Under this plate hangs a three-armed robot, and on it stands a 9.5 kg control box that draws cooling air from below at the front. Datum is the robot's axis, x right, y rear: posts at x = ±120 take M6 screws at y = 38, 90, 180, 252 and 5 mm dowels at 64, 220; the hub has a 28 mm spigot, 5 high, one dowel at (25, 10), and an M8 thread at (38, 10) repeated at 120° and 240° like the motor cables (24 mm passage at (26, 46)) and the 15 mm rubber buffers with M4 studs at (118, −5), which take 225 N; a camera post hangs from M5 screws at (−4 ± 7, 110.5), and a 16 mm button sits at (92, −98). The box needs M3 threads at (±75, −118.8), (±111, −50/70/205), (±110, 253.8) and M4 at (±95, 208), (−75, 12), (58, −45), (20, −70), (−12, 226); the last takes the plate's protective earth wire from the 230 V box, so the anodising must be masked off under its 8 mm ring terminal; yearly need 200.

One flat piece has to locate the posts, hub and box together, so I mill it from 6061 plate. The hub's bore and all dowel holes can then be cut in one set-up from the underside.

It is 260 × 385 mm and 15 mm thick. The M8 heads are sunk 8.5 mm so the box can sit over them, and 6.5 mm stays under each head. All post and camera screws are sunk from above for the same reason.

Each buffer sits in a well 18 mm across and 6 mm deep. The well is wider than the rubber, which can swell when the arm presses it. Eight slots, 30 × 8 mm, let air in at the front. The cable holes and the hub's bore have 1 mm broken edges on both faces, so they don't cut a sheath. The button lies in a 4 mm deep well against knocks. The front corners are cut off by 20 mm.

CAD program (build123d, mm):

```python
"""Top plate."""

import math
from build123d import *

PITCH = {2: 0.4, 2.5: 0.45, 3: 0.5, 4: 0.7, 5: 0.8, 6: 1, 8: 1.25}  # ISO metric coarse
TAP_DRILL = {2: 1.6, 2.5: 2.05, 3: 2.5, 4: 3.3, 5: 4.2, 6: 5, 8: 6.8}
CLEAR = {2: 2.4, 2.5: 2.9, 3: 3.4, 4: 4.5, 5: 5.5, 6: 6.6, 8: 9}
COUNTERBORE = {2: (4.3, 2.2), 2.5: (5, 2.7), 3: (6, 3.2), 5: (9.5, 5.5), 6: (11, 6.5), 8: (14, 8.5)}  # diameter, depth, for ISO 4762
RUN_OUT = 3  # pitches of tap drill under a blind thread
LEAD_IN = 0.3
CABLE_EDGE = 1
DOWEL = 5
DOWEL_DEPTH = 9
SIDES = (1, -1)
HIGH = (Align.CENTER, Align.CENTER, Align.MAX)


def polar(radius, angle, centre=(0, 0)):
    return centre[0] + radius * math.cos(math.radians(angle)), centre[1] + radius * math.sin(math.radians(angle))


def turned(point, angle):
    return polar(point[1], angle + 90, polar(point[0], angle))


def pairs(x, *ys):
    return [(side * x, y) for y in ys for side in SIDES]


WIDTH, REAR = 260, 262
POST_T = 20
POST_X = (WIDTH - POST_T) / 2
POST_TOP_SCREWS, POST_TOP_DOWELS = (38, 90, 180, 252), (64, 220)
TOP_T, TOP_FRONT, TOP_CHAMFER = 15, -123, 20
CHAINS = (0, 120, 240)  # each chain has its own x outward and y along its shoulder, toward its motor
PAD_POCKET = (18, 6)
PAD_R = 118
HUB_SPIGOT_D = 28
HUB_SCREWS, HUB_DOWEL = [turned((38, 10), a) for a in CHAINS], (25, 10)
CABLE_DROP, CABLE_HOLE = (26, 46), 24  # the drives' plugs pass beside the other cables
CABLE_HOLES = [turned(CABLE_DROP, a) for a in CHAINS]
ARM_T = 10
PADS = [turned((PAD_R, -ARM_T / 2), a) for a in CHAINS]
SHEET = 1.5
BOX_FRONT = -113
BOX_REAR = 246.5
TOE_SCREWS, SOLE_SCREWS = pairs(75, BOX_FRONT - 5.8), pairs(111, -50, 70, 205)
HEEL_SCREWS = pairs(110, BOX_REAR + SHEET + 5.8)
VENTS, VENT = [(x, -93) for x in range(-42, 57, 14)], (30, 8)  # cooling air enters through the top plate's front and leaves by the fan
RELEASE_AT, RELEASE_HOLE, RELEASE_WELL = (92, -98), 16.2, (24, 4)  # the 16 mm brake release button, sunk under the top plate's front corner
FRAME_EARTH = (-12, 226)
CHASSIS_SCREWS = pairs(95, 208) + [(-75, 12), (58, -45), (20, -70)]
CAMERA = (29, 29, 42)
CAMERA_AT = (-4, 90)
CAMERA_POST = (24, 12, 58)
CAMERA_POST_PITCH = 14
CAMERA_POST_AT = (CAMERA_AT[0], CAMERA_AT[1] + (CAMERA[1] + CAMERA_POST[1]) / 2)
CAMERA_POST_HOLES = pairs(CAMERA_POST_PITCH / 2, 0)
CAMERA_POST_SCREWS = [(CAMERA_POST_AT[0] + x, CAMERA_POST_AT[1] + y) for x, y in CAMERA_POST_HOLES]
DEPTH = {"foot": 11, "fixture": 8, "feeder": 10, "post": 13, "window": 13, "hub": 15, "reducer": 8, "home": 6, "keeper": 6, "box": 7, "chassis": 9, "cover": 7, "camera": 12, "pin": 5.8, "tip": 5.5}


def drilled(d, depth):
    """A hole that goes only inward from each current location."""
    Cylinder(d / 2, depth, align=HIGH, mode=Mode.SUBTRACT)


def blind_thread(d, depth):
    drilled(d, depth)
    drilled(TAP_DRILL[d], depth + RUN_OUT * PITCH[d])


def sunk(d, through):
    """A clearance hole with a counterbore for a cap screw."""
    drilled(CLEAR[d], through)
    drilled(*COUNTERBORE[d])


def lead_in(d, size=LEAD_IN):
    Cone(d / 2, d / 2 + size, size, align=HIGH, mode=Mode.SUBTRACT)


def on(z, points):
    return Locations(*[(x, y, z) for x, y in points])


def under(z, points):
    return Locations(*[Location((x, y, z), (180, 0, 0)) for x, y in points])


def top_outline():
    with BuildSketch() as plan:
        with Locations((0, (TOP_FRONT + REAR) / 2)):
            Rectangle(WIDTH, REAR - TOP_FRONT)
        chamfer(plan.vertices().group_by(Axis.Y)[0], TOP_CHAMFER)
        fillet(plan.vertices(), 1)
    return plan.sketch


def vent_slots():
    with BuildSketch() as slots:
        with Locations(*VENTS):
            SlotOverall(*VENT, rotation=90)
    return slots.sketch


outline, vents = top_outline(), vent_slots()
with BuildPart() as plate:
    extrude(outline, TOP_T)
    extrude(vents, TOP_T, mode=Mode.SUBTRACT)
    with under(0, PADS):
        drilled(*PAD_POCKET)
        drilled(4, TOP_T)
    with under(0, [RELEASE_AT]):
        drilled(*RELEASE_WELL)
        drilled(RELEASE_HOLE, TOP_T)
    with on(TOP_T, CAMERA_POST_SCREWS):
        sunk(5, TOP_T)
    with on(TOP_T, pairs(POST_X, *POST_TOP_SCREWS)):
        sunk(6, TOP_T)
    with on(TOP_T, HUB_SCREWS):
        sunk(8, TOP_T)
    with on(TOP_T, TOE_SCREWS + SOLE_SCREWS + HEEL_SCREWS):
        blind_thread(3, DEPTH["box"])
    with on(TOP_T, CHASSIS_SCREWS + [FRAME_EARTH]):
        blind_thread(4, DEPTH["chassis"])
    with under(0, pairs(POST_X, *POST_TOP_DOWELS) + [HUB_DOWEL]):
        drilled(DOWEL, DOWEL_DEPTH)
    for d, points in ((HUB_SPIGOT_D, [(0, 0)]), (CABLE_HOLE, CABLE_HOLES)):
        with on(TOP_T, points):
            drilled(d, TOP_T)
            lead_in(d, CABLE_EDGE)
        with under(0, points):
            lead_in(d, CABLE_EDGE)

result = plate.part
```
